- Upper surface of a cargo drone's tailplane, ahead of the elevator.
- Datum: the elevator's hinge axis, on the centre line. Sizes in mm.
- End pieces meet the skin 456.5 to each side and reach 10 under it.
- The leading edge is 170 ahead at the middle and 104 at the ends. The crest is 12.9 above the chord plane at the middle and 10.3 at the ends.
- A lower skin meets it at the chord plane; nylon strips bonded inside both skins lap their seam at the leading edge. ABS ribs stand at ±165 and ±310; an ABS web lies 10 to 11 ahead of the axis.
- The elevator's nose has a radius of 8.1 and turns 25° each way.
- A servo is reached from above, centred 17 to starboard and 103 ahead. Its bay is 64 x 54; the cover's foam ring starts at 67 x 57. The servo's nylon frame has two ribs bonded under the skin, 17 to port and 51 to starboard.
- Tail load 55 N at 30 m/s; strong sun.
- 50 a year.

The ribs and web are ABS, so the skin is ABS as well: it cements to them and grows with them in the sun. Bare ABS turns brittle in strong sun, so the skin is painted. It is a shallow shell, 913 mm long and about 13 mm deep, which vacuum-forms easily in one piece. A joint in the middle would run into the servo's opening.

The wall is 1.0 mm. Even if this skin took all 55 N, that is under 500 Pa on its 0.12 m², and the ribs hold the shape.

The rear edge runs 5.5 mm ahead of the hinge, past the web and over the elevator's round nose. This closes the gap to the air and still leaves more than 1 mm to the nose at any angle, because the nose is round about the axis.

The servo's opening is routed to 65.4 x 55.4 mm, larger than the bay and inside the foam ring. The front edge stops 0.1 mm above the chord plane, so the two skins don't force each other apart.

The part in CadQuery (millimetres):

```python
"""Upper tail skin. The elevator's hinge axis lies at y = 1178, z = 0; x points to port, y aft and z up."""

import math
import cadquery as cq

SEAM = 0.095  # each rim of a formed shell stops this short of its parting
CUTTER_R = 2.5  # the router's radius; the opening's corners have 1 more
COVER = (64, 54)
COVER_AT = (-17, -103)
TAIL = [(0, 1008, 1255, 218), (485, 1078, 1255, 171)]  # x, leading edge, trailing edge, the chord to which the heights are scaled
TAIL_FOIL = ((0, 0), (1, 1.7), (4, 3.2), (9, 4.5), (16, 5.5), (25, 5.9), (36, 5.9), (49, 5.3), (64, 4.3), (81, 2.5), (100, 0.55))
TAIL_SKIN = 1.0
ELEVATOR_Y = 1178
TAIL_HALF = 456.4
TAIL_SHROUD = 5.5


def foil_curve(foil):
    """The upper side of a section of chord 1, whose parameter is the root of the place along the chord."""
    (s0, h0), (s1, h1) = foil[-2:]
    ways = [cq.Vector(0, foil[1][1] / 10), cq.Vector(2, 2.1 * (h1 - h0) / (s1 - s0))]
    return cq.Edge.makeSpline(
        [cq.Vector(s / 100, h / 100) for s, h in foil],
        tangents=ways,
        parameters=[math.sqrt(s / 100) for s, h in foil],
        scale=False,
    )


FOIL_CURVE = foil_curve(TAIL_FOIL)


def foil_point(front, back, deep, share, inset=0.0):
    """(y, z) on the upper side of a section at a share of its chord, set in by inset. Its heights are those of a chord of deep."""
    at = FOIL_CURVE.positionAt(math.sqrt(share), mode="parameter")
    along = FOIL_CURVE.tangentAt(math.sqrt(share), mode="parameter")
    way = cq.Vector(along.x * (back - front), along.y * deep).normalized()
    return (
        front + at.x * (back - front) + way.y * inset,
        at.y * deep - way.x * inset if share else 0,
    )


def tail_station(x):
    """Leading edge, trailing edge and height chord at x, in a straight line between root and tip."""
    root, tip = TAIL
    return [u + (v - u) * x / tip[0] for u, v in zip(root[1:], tip[1:])]


def foil_wire(x, inset=0.0, last=1.0):
    """The upper half of the section at x, up to a share of its chord."""
    points = [foil_point(*tail_station(x), last * (k / 16) ** 2, inset) for k in range(17)]
    return (
        cq.Workplane("YZ", origin=(x, 0, 0))
        .spline(points, parameters=list(range(len(points))))
        .lineTo(points[-1][0], 0)
        .close()
        .val()
    )


def panel(inset=0.0, last=1.0):
    """The straight-tapered port half of the tailplane, above the chord."""
    wires = [foil_wire(x, inset, last) for x in (0, TAIL_HALF)]
    return cq.Workplane(obj=cq.Solid.makeLoft(wires, True))


# what the seam and the elevator's shroud leave of the skin
room = cq.Workplane(origin=(-500, 900, SEAM)).box(
    1000, ELEVATOR_Y - TAIL_SHROUD - 900, 30 - SEAM, centered=False
)

# The routed opening over the servo
cover_opening = (
    cq.Workplane(origin=(COVER_AT[0], ELEVATOR_Y + COVER_AT[1], 0))
    .rect(COVER[0] + 1.4, COVER[1] + 1.4)
    .extrude(30)
    .edges("|Z")
    .fillet(CUTTER_R + 1)
)

skin = (
    panel()
    .cut(panel(TAIL_SKIN, 0.9))
    .intersect(room)
    .mirror("YZ", union=True)
    .cut(cover_opening)
)

result = skin
```
